This part joins the two upright end frames of a manual sheet roller and sits on its stand. Datum: the centre of its underside.

Below is a flat steel top, 1110 x 255 mm, with M10 bolts at ±495 mm lengthwise and ±109 mm crosswise. Above, each frame has a foot 45 mm wide and 150 mm deep, centred at ±529.5 mm. Two M12 bolts come up into each foot from below, at ±50 mm crosswise, with 37 mm washers and heads that need spanner room.

The frames and rolls weigh about 70 kg. The hard case is unloading: one roll then hangs from the left frame alone and, with a finished tube on it, puts 130 Nm on that foot, bending it along the machine. We build 600 a year, for indoor use.

The frames need a stiff tie with room underneath for bolt heads. A hat section gives both from one sheet: a raised top 160 mm wide and 50 mm high, and flanges out to 245 mm that lie on the stand. It is laser cut, folded four times and powder coated.

The overhanging roll settles the thickness. If the flat top alone took the 130 Nm, its section modulus of 160 × 5²/6 = 667 mm³ would give 195 MPa. At 3 mm it would be 540 MPa. S355 leaves a useful margin at 5 mm, where S235 would leave little. It has to be S355MC, the grade for tight cold bends: plain S355 can crack when it is folded at an inside radius of 5 mm.

The top's width follows from the washers. They reach 68.5 mm from the centre, and the inside bend starts at 70. Holes are 13.5 mm for M12, so that a frame can be shifted into line, and 11 mm for M10.

The model, in CadQuery:

```python
"""Base."""

import cadquery as cq

STAND_L = 1110
CLEAR = {6: 6.6, 8: 9, 10: 11, 12: 13.5}  # ISO 273 clearance holes
BASE_W, BASE_H, BASE_T, BASE_SPAN = 160, 50, 5, 245  # under the left frame it bears the swung-out roll and its tube
HOLD_DOWN = (990, 218)
FRAME_IN = 507
FRAME_T = 45
FRAME_X = FRAME_IN + FRAME_T / 2
FOOT_BOLT_Y = 50

outside, inside = BASE_W / 2, BASE_W / 2 - BASE_T
section = [
    (-BASE_SPAN / 2, 0),
    (-inside, 0),
    (-inside, BASE_H - BASE_T),
    (inside, BASE_H - BASE_T),
    (inside, 0),
    (BASE_SPAN / 2, 0),
    (BASE_SPAN / 2, BASE_T),
    (outside, BASE_T),
    (outside, BASE_H),
    (-outside, BASE_H),
    (-outside, BASE_T),
    (-BASE_SPAN / 2, BASE_T),
]
base = cq.Workplane("YZ").polyline(section).close().extrude(STAND_L / 2, both=True)

# the bends: inner radius one sheet thickness, outer radius two
base = (
    base.edges("|X")
    .edges(cq.selectors.BoxSelector((-1, -outside - 1, 1), (1, outside + 1, BASE_H - 1)))
    .fillet(BASE_T)
)
base = (
    base.edges("|X and (<Z or >Z)")
    .edges(cq.selectors.BoxSelector((-1, -outside - 1, -1), (1, outside + 1, BASE_H + 1)))
    .fillet(2 * BASE_T)
)

hold_down_holes = cq.Workplane("XY").rarray(*HOLD_DOWN, 2, 2).circle(CLEAR[10] / 2).extrude(BASE_H)
foot_holes = cq.Workplane("XY").rarray(2 * FRAME_X, 2 * FOOT_BOLT_Y, 2, 2).circle(CLEAR[12] / 2).extrude(BASE_H)

result = base.cut(hold_down_holes).cut(foot_holes)
```
